Two million of these sheets a year make the stator core of a servo motor with 12 tooth coils and 10 poles, 70 mm of stack in each motor. All sizes are from the shaft's axis.

The rotor inside is 66.6 mm across and wants about 0.7 mm of air. Outside is an aluminium seat of 107 H6, with a keyway at the top 4.1 wide that reaches radius 54.25. The stack must stay tight there up to 129 °C and pass 30 N m; expect 0.055 mm of scatter each way on a punched rim. The winding needle is 2.4 wide. End formers have four 2 mm pegs at radius 50.3, at 45° and every 90°.

The field turns at up to 3000 rpm. There is no fan, and the winding is already close to its heat limit, so iron loss counts.

Five pole pairs at 3000 rpm give 250 Hz. Eddy loss grows with the square of thickness, so 0.5 mm sheet would lose twice as much that way as 0.35. I take M270-35A, stamped in a progressive die, 200 sheets to the stack.

The rim is 107.23. At 129 °C the aluminium outgrows the steel by 107 x 109 K x 11.7e-6 = 0.14 mm; scatter takes 0.055 and the H6 bore 0.022. That adds up to just under the 0.23 of grip. A tab 4 wide, out to radius 54.1, clocks the stack.

The bore is 68, for the 0.7 mm gap. Teeth are 8 mm wide with parallel sides, so a coil can lie in straight layers. Slot mouths are 3.2 wide and pass the needle with 0.4 on each side. The iron behind a slot is 3.7 mm at its thinnest, about half a tooth, since each tooth's flux splits two ways. The 2.5 mm peg holes lie behind teeth, where the rim is wider.

The model, in build123d:

```python
"""Stator lamination."""

import math
from build123d import *

SLOTS = 12
SHEET = 0.35
STATOR_D, STATOR_BORE = 107, 68
STATOR_GRIP = 0.23  # shrunk in at 180 C; it stays tight with the winding at the limit of class F
TAB_W = 4
TAB_TO = 54.1
TOOTH_W, SLOT_MOUTH, SLOT_R = 8, 3.2, 0.5  # a winding needle of 2.4 passes the mouth
SLOT_FROM, SLOT_TO = 35.2, 48.2  # along the tooth, from the axis
PEGS = 4
PEG_AT = 50.3
PEG_HOLE = 2.5


def turned(point, degrees):
    c, s = math.cos(math.radians(degrees)), math.sin(math.radians(degrees))
    return (point[0] * c - point[1] * s, point[0] * s + point[1] * c, *point[2:])


def polar(radius, degrees):
    return turned((radius, 0), degrees)


def pattern(point, count):
    return [turned(point, 360 * k / count) for k in range(count)]


def outline(points, plane=Plane.XY):
    """A polygon on the plane; a third number rounds that corner."""
    area = sum(a[0] * b[1] - b[0] * a[1] for a, b in zip(points, points[1:] + points[:1]))
    with BuildSketch(plane) as shape:
        Polygon(*[p[:2] for p in (points if area > 0 else points[::-1])], align=None)
        for p in points:
            if len(p) == 3:
                fillet(shape.vertices().sort_by_distance((p[0], p[1], 0))[0], p[2])
    return shape.sketch


def on_slot(along, across):
    """From the frame of a tooth to that of the slot beside it."""
    return turned((along, -across), 180 / SLOTS)


def slot_corners():
    """One slot about +x, open to the bore."""
    tip = (SLOT_FROM * math.sin(math.pi / SLOTS) - SLOT_MOUTH / 2) / math.cos(math.pi / SLOTS)
    side = [(STATOR_BORE / 2 - 1.5, SLOT_MOUTH / 2), (*on_slot(SLOT_FROM, tip), 0.3), (*on_slot(SLOT_FROM, TOOTH_W / 2), SLOT_R), (*on_slot(SLOT_TO, TOOTH_W / 2), SLOT_R)]
    return side + [(SLOT_TO / math.cos(math.pi / SLOTS), 0, SLOT_R)] + [(p[0], -p[1], *p[2:]) for p in side[::-1]]


PEG_PLACES = pattern(polar(PEG_AT, 45), PEGS)


def stator_outline():
    with BuildSketch() as rim:
        Circle((STATOR_D + STATOR_GRIP) / 2)
        RectangleRounded(TAB_W, TAB_TO, 0.3, align=(Align.CENTER, Align.MIN))
    return rim.sketch


with BuildPart() as lamination:
    with BuildSketch():
        add(stator_outline())
        Circle(STATOR_BORE / 2, mode=Mode.SUBTRACT)
        with PolarLocations(0, SLOTS):
            add(outline(slot_corners()), mode=Mode.SUBTRACT)
        with Locations(*PEG_PLACES):
            Circle(PEG_HOLE / 2, mode=Mode.SUBTRACT)
    extrude(amount=SHEET)

result = lamination.part
```
